The 1.2 mm steel covers round a busbar joint have eight small openings, each 9 x 5 mm with 2 mm corner radii, that must be closed to IP55. Behind four of the openings the casing lies 1.4 mm from the sheet's inner face, behind the other four 1.6 mm, and it slides past during assembly, so nothing may touch it. The closure is pushed in by hand from outside after the covers are painted, stays in place without glue, and sees dust, water jets and a warm enclosure for decades. Yearly need: 160,000.

A blind rubber button does this in one piece. Its waist is 9.4 x 5.4 mm, 0.2 mm a side larger than the hole, so it is squeezed all round. A lip on each face, 12 x 8 mm at its base, overlaps the sheet by 1.5 mm. The lips stand 0.8 mm apart against a 1.2 mm sheet, so both press on the metal and seal a second time.

The space behind sets the thickness. Each lip is 1 mm thick and, once stretched over the sheet, stands 0.8 to 1 mm proud inside, which leaves at least 0.4 mm to the passing casing. The lips' edges slope at 15 degrees to help them through the hole. Both faces are alike, so it can't be fitted the wrong way round. EPDM keeps its spring when warm. It is compression moulded, parted round the waist and stripped over its own lips.

CAD program (OpenSCAD, mm):

```openscad
// Slot plug. A blind grommet, tight in its hole and on both faces of the sheet.

$fn = 96;

PLAY = 0.2;
COVER_T = 1.2;
SIGHT = [12, 8];
SIGHT_R = 3;
SIGHT_HOLE = [9, 5];
SIGHT_HOLE_R = 2;
SIGHT_LIP = 1;

// A block with round corners, of that size at z0 and narrowing toward z1.
module boss(size, z0, z1, r, taper = 0) {
    h = z1 - z0;
    translate([0, 0, z0])
        hull()
            for (x = [-1, 1], y = [-1, 1])
                translate([x * (size[0] / 2 - r), y * (size[1] / 2 - r), 0])
                    cylinder(h = h, r1 = r, r2 = r - h * tan(taper));
}

union() {
    boss([for (s = SIGHT_HOLE) s + 2 * PLAY], -COVER_T / 2, COVER_T / 2, SIGHT_HOLE_R + PLAY);
    for (side = [0, 1])
        mirror([0, 0, side])
            boss(SIGHT, COVER_T / 2 - PLAY, COVER_T / 2 - PLAY + SIGHT_LIP, SIGHT_R, 15);
}
```
